The brush deck of a scrubbing machine needs a wall round its edge, in two halves, to carry a rubber splash skirt. Take the brush's axis and the floor as datum: the deck plate's underside is at 78 mm, its edge runs at 142 mm radius round the outer side and then straight on to the deck's middle, 137 mm from the axis, where the other half begins. The brush is 270 mm across at the floor and 250 mm from 36 to 50 mm height. The skirt, 3 mm thick, lies outside and is held by five M5 screws at 58 mm height: at 0° and 65° to either side, and one on each straight, 107 mm toward the middle. Expect detergent, and knocks against pallets; 600 halves are needed a year.

The skirt needs a firm wall with threads in it, flush with the plate's edge. I use a strip of 5 mm mild steel, laser cut flat, rolled to a U of 142 mm outside radius, welded under the plate and powder coated with it.

The 5 mm thickness gives an M5 screw about six turns, so no nuts are needed on the brush side, where nobody could hold them. The threaded holes are drilled after rolling, so the bend can't pull them oval.

The strip is 36 mm high, from the plate down to 42 mm. It thus ends above the bristles and stands 12 mm clear of the brush's 250 mm plate, while the screws at 58 mm still have metal all round. Each half stops 0.25 mm short of the middle, which leaves a narrow joint between the two.

CAD program (FreeCAD, mm):

```python
"""Deck rim."""

import math
import FreeCAD as App
import Part
from FreeCAD import Vector

SIDES = (-1, 1)
Y = Vector(0, 1, 0)
BRUSH_X = 137
DECK_Z = 78
DECK_R = 142
DECK_RIM_Z = 42
RIM_T = 5
DECK_SCREW_Z = 58


def circle_of(r, count, start=0, z=0):
    return [Vector(r * math.cos(a), r * math.sin(a), z) for a in (math.radians(start + k * 360 / count) for k in range(count))]


def through(shape, d, places, depth):
    """Holes that go in against the directions of the places."""
    return shape.cut([Part.makeCylinder(d / 2, depth + 2, at - way * depth, way) for at, way in places])


def band_screws(r):
    """Round the right-hand half of the deck, about its brush."""
    places = [(Vector(-BRUSH_X + 30, s * r, DECK_SCREW_Z), Y * s) for s in SIDES]
    for a in (-65, 0, 65):
        places.append((circle_of(r, 1, a, DECK_SCREW_Z)[0], circle_of(1, 1, a)[0]))
    return places


r = DECK_R - RIM_T
t = RIM_T
z = (DECK_RIM_Z, DECK_Z)
hole = 5

x = 0.25 - BRUSH_X
outer = [Vector(x, -r - t, z[0]), Vector(0, -r - t, z[0]), Vector(r + t, 0, z[0]), Vector(0, r + t, z[0]), Vector(x, r + t, z[0])]
inner = [Vector(x, r, z[0]), Vector(0, r, z[0]), Vector(r, 0, z[0]), Vector(0, -r, z[0]), Vector(x, -r, z[0])]
profile = Part.Wire([
    Part.LineSegment(outer[0], outer[1]).toShape(),
    Part.Arc(outer[1], outer[2], outer[3]).toShape(),
    Part.LineSegment(outer[3], outer[4]).toShape(),
    Part.LineSegment(outer[4], inner[0]).toShape(),
    Part.LineSegment(inner[0], inner[1]).toShape(),
    Part.Arc(inner[1], inner[2], inner[3]).toShape(),
    Part.LineSegment(inner[3], inner[4]).toShape(),
    Part.LineSegment(inner[4], outer[0]).toShape(),
])
strip = Part.Face(profile).extrude(Vector(0, 0, z[1] - z[0]))
strip = through(strip, hole, band_screws(r + t), t + 1)

result = strip
Part.show(result)
```
